The wedge turns a piston's 7.15 mm rise into the outward stroke of three gripper jaws, 120° apart. Datum: axis and lower rod end, piston down.

The rod runs in a Ø14 bore from z8.65 to z16, with a seal midway. The piston centres on its end (Ø13.98×1.5) and is held by an M6 screw that enters 11.5 mm. Above lie three wells, 10 wide, out to r21, from z16 to z20; then the jaw guides; then necks, 10 wide, from z28.5 to a lid at z34.5. The wedge is put in from above through the necks.

Each jaw has a T-slot 11.2 wide and 3.2 deep behind 3 mm lips with a 5.2 throat. Its floor crosses z20.04 at r16.7 and leans 41.5° from the axis, inward going up.

One stalled jaw can take the whole 1,149 N pull. Greased; 1,500 a year.

Sliding hooks under high local load call for a hard skin on a tough core: 16MnCr5, case-hardened. The rod is turned, the arms are milled and each hook is cut on an angle plate. Rod, hooks and flanks are then ground.

The arms are 9.93 mm wide, so they pass the 10 mm necks and then use necks and wells as side guides. The gap between those two is 8.5 mm. The head is 10.7 mm high, so at least one of them always holds it.

Each arm ends in a T, 3 mm thick on a 4 mm web, with a 3.5 mm groove behind it for the jaw's lips. That leaves 0.2 mm of play in the slot. If one jaw stalls, the hook pulls with 1,149 / sin 41.5° = 1,730 N, so the roots are rounded to 0.6 mm.

The rod is 13.94 mm across, with a rounded run-out under the head for the grinding wheel and a chamfered end that enters the seal.

CAD program (CadQuery, mm):

```python
"""Wedge."""

from math import cos, radians, sin, sqrt, tan

import cadquery as cq

DRILL_POINT = 140
MOUTH = 0.2  # chamfer at the mouth of a hole
EDGE = 0.3  # chamfer on small edges, and lead-in
HOUSING_H = 38.5
WEDGE_ANGLE = 41.5  # from the axis
HOOK_PLAY = 0.2  # taken up before the jaws grip
ROD_BORE_D = 14
SEAL_LEAD_L, SEAL_LEAD_W = 0.6, 0.35  # lead-in at the rod's end
NECK_W = 10
SLOT_DEPTH = 14.5
FLOOR_Z = HOUSING_H - SLOT_DEPTH
GUIDE_PLAY = 0.07  # 0.045 once the housing is anodised
SPIGOT_H = 4
ROD_D, ROD_L = ROD_BORE_D - 0.06, 16.3  # 0.035 of play in the anodised bore
UNDERCUT_D, UNDERCUT_W, UNDERCUT_R = 13.5, 1, 0.5  # rounded run-out for the grinding wheel
HEAD_D, HEAD_H, ARM_FILLET = 36, 10.7, 3.5
HOOK_W = NECK_W - GUIDE_PLAY
ARM_LEAD_R, ARM_LEAD_ANGLE = 7, 60  # lead-in under the flanks, from this radius outward
HOOK_T, WEB_W, HOOK_GAP = 3, 4, 3.5
ROOT_R = 0.6
HOOK_R = 16.7  # where the slanted slot of a closed jaw leaves its underside
TAP_D, TAP_CORE, TAP_THREAD, TAP_DRILLED = 6, 5, 13.5, 15.5
WEDGE_Z = SPIGOT_H
JAW_Z = FLOOR_Z + GUIDE_PLAY / 2
ARM_ANGLES = (0, 120, 240)


def across(x, z):
    """The section through a hook or its slot; y faces the jaw."""
    slope = radians(WEDGE_ANGLE)
    return cq.Plane(origin=(x, 0, z), xDir=(0, 1, 0), normal=(sin(slope), 0, -cos(slope)))


def tapped_hole(d, core, thread, drilled, mouth=MOUTH):
    """A tapped hole up from the origin, with the drill's point and a 90 degree countersink."""
    return (
        cq.Workplane("XZ")
        .polyline(
            [
                (0, 0),
                (d / 2 + mouth, 0),
                (d / 2, mouth),
                (d / 2, thread),
                (core / 2, thread),
                (core / 2, drilled),
                (0, drilled + core / 2 / tan(radians(DRILL_POINT / 2))),
            ]
        )
        .close()
        .revolve(360, (0, 0, 0), (0, 1, 0))
    )


r, waist = ROD_D / 2, ROD_L - UNDERCUT_R

# Rod and round head
wedge = (
    cq.Workplane("XZ")
    .moveTo(0, 0)
    .lineTo(r - SEAL_LEAD_W, 0)
    .lineTo(r, SEAL_LEAD_L)
    .lineTo(r, ROD_L - UNDERCUT_W)
    .lineTo(UNDERCUT_D / 2, waist)
    .threePointArc(
        (UNDERCUT_D / 2 + UNDERCUT_R * (1 - sqrt(0.5)), waist + UNDERCUT_R * sqrt(0.5)),
        (UNDERCUT_D / 2 + UNDERCUT_R, ROD_L),
    )
    .lineTo(HEAD_D / 2, ROD_L)
    .lineTo(HEAD_D / 2, ROD_L + HEAD_H)
    .lineTo(0, ROD_L + HEAD_H)
    .close()
    .revolve(360, (0, 0, 0), (0, 1, 0))
    .cut(tapped_hole(TAP_D, TAP_CORE, TAP_THREAD, TAP_DRILLED))
)

# Three arms, with a lead-in above and below their flanks
gaps = (
    cq.Sketch()
    .circle(HEAD_D)
    .parray(HEAD_D / 2, 0, 360, 3)
    .rect(HEAD_D, HOOK_W, mode="s")
    .reset()
    .vertices(cq.selectors.BoxSelector((-HEAD_D / 4, -HEAD_D / 4, -1), (HEAD_D / 4, HEAD_D / 4, 1)))
    .fillet(ARM_FILLET)
)
wedge = wedge.cut(
    cq.Workplane("XY", origin=(0, 0, waist)).placeSketch(gaps).extrude(HEAD_H + UNDERCUT_R)
)
wedge = wedge.faces(">Z").edges().chamfer(EDGE)

lead_w, lead_end_w = 2 * (ARM_FILLET + EDGE), 2 * (ARM_FILLET - EDGE)
lead_in = (
    cq.Workplane("XY", origin=(ARM_LEAD_R + HEAD_D / 4, HOOK_W / 2 + ARM_FILLET, ROD_L))
    .slot2D(HEAD_D / 2 + lead_w, lead_w)
    .workplane(offset=2 * EDGE * tan(radians(ARM_LEAD_ANGLE)))
    .slot2D(HEAD_D / 2 + lead_end_w, lead_end_w)
    .loft(ruled=True)
)
for angle in ARM_ANGLES:
    for y in (0, -HOOK_W - 2 * ARM_FILLET):
        wedge = wedge.cut(lead_in.translate((0, y, 0)).rotate((0, 0, 0), (0, 0, 1), angle))

# Each arm ends in a slanted T: the pushing face with its chamfers, and a groove on each side for the jaw's lips
groove_x, groove_y = (WEB_W + HOOK_W) / 2, -HOOK_T - HOOK_GAP / 2
hook = (
    cq.Sketch()
    .push([(-groove_x, groove_y), (groove_x, groove_y)])
    .rect(HOOK_W, HOOK_GAP)
    .reset()
    .vertices()
    .fillet(ROOT_R)
    .reset()
    .polygon(
        [
            (-HOOK_W / 2 + EDGE, 0),
            (HOOK_W / 2 - EDGE, 0),
            (HOOK_W / 2 + EDGE, -2 * EDGE),
            (HOOK_W / 2 + EDGE, HEAD_H),
            (-HOOK_W / 2 - EDGE, HEAD_H),
            (-HOOK_W / 2 - EDGE, -2 * EDGE),
            (-HOOK_W / 2 + EDGE, 0),
        ]
    )
)
hook_cut = (
    cq.Workplane(across(HOOK_R, JAW_Z - WEDGE_Z))
    .center(0, -HOOK_PLAY / 2)
    .placeSketch(hook)
    .extrude(HEAD_D / 2, both=True)
)
for angle in ARM_ANGLES:
    wedge = wedge.cut(hook_cut.rotate((0, 0, 0), (0, 0, 1), angle))

result = wedge
```
